When current flows, this part of a robot joint's brake must pull a steel armature ring, 32 to 64 mm across, over a 0.2 gap and hold it against 400 N of springs. It houses a coil 40.3 to 51.7 across and 5 high, whose leads leave to the rear 23 from the axis, and backs twelve springs 4 across on a 58 circle, each 7 long with the brake closed; on the same circle it takes three M2.5 screws that hold the brake together and three M3 screws from the housing, which centres it in a 64 seat 2 deep and sends a bearing boss 22 across into its middle. The housing's hole for the coil leads lies 40° clockwise from one of the M3 screws, seen from the rear. The brake torque is 6.2 N m at most, the room is dry, and 1,500 a year are wanted.

The body is the iron of an electromagnet, so it is mild steel: a ring 63.92 across, 32 in the bore and 8.5 high, turned, drilled and zinc-plated.

An open groove from 40 to 52, 5.5 deep, takes the coil and leaves an inner and an outer pole. The inner pole has 452 mm². Holding 400 N takes about 0.55 mWb, which is 1.2 T there. The 3 mm floor behind the groove passes the same flux through π × 40 × 3 = 377 mm², at 1.46 T, still short of saturation. A much thinner floor would choke it.

The spring holes are 4.3 across and 6.8 deep, 0.2 less than the closed springs. The armature can therefore come flat against the poles, and the springs still push. These holes leave only about 0.8 of wall on either side, which is acceptable because the springs load the bottoms and not the walls. The screw threads lie between them on the same circle.

The model, in OpenSCAD:

```openscad
// Brake body.

$fn = 192;

EDGE = 0.2;
SPIGOT_PLAY = 0.08;
LEAD_HOLE_D = 3;
BRAKE_D = 64;
BRAKE_BORE = 32;
BRAKE_H = 8.5;
BRAKE_CIRCLE = 58;
STROKE = 0.2;
COIL_GROOVE = [40, 52];
COIL_DEPTH = 5.5;
COIL_EXIT = polar((COIL_GROOVE[0] + COIL_GROOVE[1]) / 4, -40);
SPRING_HOLES = circle_of(BRAKE_CIRCLE, 12, 15);
SPRING_BORE = 4.3;
SPRING_FITTED = 7;
SPACER_START = 60;
SPACER_HOLES = circle_of(BRAKE_CIRCLE, 3, SPACER_START);
BRAKE_HOLES = circle_of(BRAKE_CIRCLE, 3);
eps = 0.01;

function polar(radius, angle) = [radius * cos(angle), radius * sin(angle)];

function circle_of(diameter, count, start = 0) =
    [for (i = [0 : count - 1]) polar(diameter / 2, start + 360 * i / count)];

// A turned ring, its corners chamfered.
module turned_ring(bore, outside, h) {
    ri = bore / 2;
    ro = outside / 2;
    rotate_extrude()
        polygon([
            [ri + EDGE, 0], [ro - EDGE, 0],
            [ro, EDGE], [ro, h - EDGE],
            [ro - EDGE, h], [ri + EDGE, h],
            [ri, h - EDGE], [ri, EDGE]
        ]);
}

module ring_face(bore, outside) {
    difference() {
        circle(d = outside);
        circle(d = bore);
    }
}

// Holes from the bottom face up to height h.
module holes(places, d, h = BRAKE_H + eps) {
    for (p = places)
        translate([p[0], p[1], -eps])
            cylinder(d = d, h = h + eps);
}

module body() {
    difference() {
        turned_ring(BRAKE_BORE, BRAKE_D - SPIGOT_PLAY, BRAKE_H);
        translate([0, 0, -eps])
            linear_extrude(COIL_DEPTH + eps)
                ring_face(COIL_GROOVE[0], COIL_GROOVE[1]);
        holes([COIL_EXIT], LEAD_HOLE_D);
        holes(SPRING_HOLES, SPRING_BORE, SPRING_FITTED - STROKE);
        holes(SPACER_HOLES, 2.5);
        holes(BRAKE_HOLES, 3);
    }
}

body();
```
